- Bearing housing for a short gear shaft in a robot's wrist. Built and greased on the bench, then pushed into the wrist as a unit, gear first.
- Datum: the housing's end at the gear, z away from it.
- Wrist casting: bore Ø46.04, face at z 26, four M3 threads on Ø53, at 45° to the forearm.
- Gear: Ø44.1, just below z 0; it passes through the same bore.
- Two bearings 10 x 22 x 6, at z 0 to 6 and 32 to 38, with a ground spacer Ø13 x 26 between their inner rings.
- Shaft seal 13 x 19 x 3 on that spacer, keeping the gear's grease from a belt beyond z 39.
- A rough cast cover wall stands 30.8 mm from the axis, towards the forearm; keep 4 mm clear.
- 3,000 rpm, 88 N belt pull.
- 300 a year.

The gear has to go in through the housing's own bore, so the body fills that bore: 46 mm over a 44.1 mm gear. It is round but for two flats, so it is turned from 6061, which is light and ample for 88 N.

Both bearings sit in 22 mm seats, 6 mm deep, from either end. The shoulders between them are 26 mm apart, like the spacer, so clamping the inner rings doesn't load the balls. Behind the gear's bearing a 19 mm seat holds the seal; the rest of the bore is 17 mm and clears the spacer.

The flange is 60 mm across and 6 mm thick and bears on the casting's face. A full circle would come within 1 mm of the rough cover wall, so it has flats 50 mm apart, which leave 5.8 mm. There are two, so it fits either way round. The screws at 45° stay inside the flats. Beyond the flange a 32 mm boss carries the outer bearing.

The part in OpenSCAD (millimetres):

```openscad
// J5 cartridge.

$fn = 96;

eps = 0.01;
LEAD = 0.5;  // lead-in chamfer of bores and spigots
CLEAR = 3.4;  // clearance hole of an M3 screw

B6900 = [10, 22, 6];
SPINDLE_SEAL = [13, 19, 3];

// Bearing housing of a mitre gear's shaft; z = 0 is its end at the gear.
body = 46;
length = 38;
flange = 60;
flange_z = 26;
flange_t = 6;
pcd = 53;
first = 45;
spigot = 32;
J5_CARTRIDGE_FLATS = 50;  // its flange stays 5 clear of the cover's cast wall

end = flange_z + flange_t;
SPINDLE_SEAL_END = B6900[2] + 1 + SPINDLE_SEAL[2];

function reversed(list) = [for (k = [len(list) - 1 : -1 : 0]) list[k]];

// A stepped outside or bore as [radius, z], from the lands' ends and diameters,
// with a chamfer on each edge that stands out.
function steps(zs, ds, inside = false, edge = LEAD) =
    let (way = inside ? -1 : 1, last = len(ds) - 1)
    [for (k = [0 : last])
        let (
            r = ds[k] / 2,
            before = k == 0 ? 99 : way * (ds[k] - ds[k - 1]),
            after = k == last ? 99 : way * (ds[k] - ds[k + 1])
        )
        each concat(
            before > 2.5 * edge ? [[r - way * edge, zs[k]], [r, zs[k] + edge]] : [[r, zs[k]]],
            after > 2.5 * edge ? [[r, zs[k + 1] - edge], [r - way * edge, zs[k + 1]]] : [[r, zs[k + 1]]]
        )
    ];

// Two bearing seats, and the seal's seat behind the one at the gear.
function bearing_pair(z0, z1) = steps(
    [z0, z0 + B6900[2], z0 + SPINDLE_SEAL_END, z1 - B6900[2], z1],
    [B6900[1], SPINDLE_SEAL[1], SPINDLE_SEAL[1] - 2, B6900[1]],
    inside = true, edge = 0.3
);

module cartridge_shape() {
    outside = steps([0, flange_z, end, length], [body, flange, spigot]);
    rotate_extrude()
        polygon(concat(outside, reversed(bearing_pair(0, length))));
}

module cartridge_flats() {
    for (side = [0, 180])
        rotate([0, 0, side])
            translate([J5_CARTRIDGE_FLATS / 2, -flange, flange_z - eps])
                cube([flange, 2 * flange, length - flange_z + 2 * eps]);
}

module cartridge_holes() {
    for (k = [0 : 3])
        rotate([0, 0, first + 90 * k])
            translate([pcd / 2, 0, flange_z - eps])
                cylinder(d = CLEAR, h = flange_t + 2 * eps);
}

difference() {
    cartridge_shape();
    cartridge_flats();
    cartridge_holes();
}
```
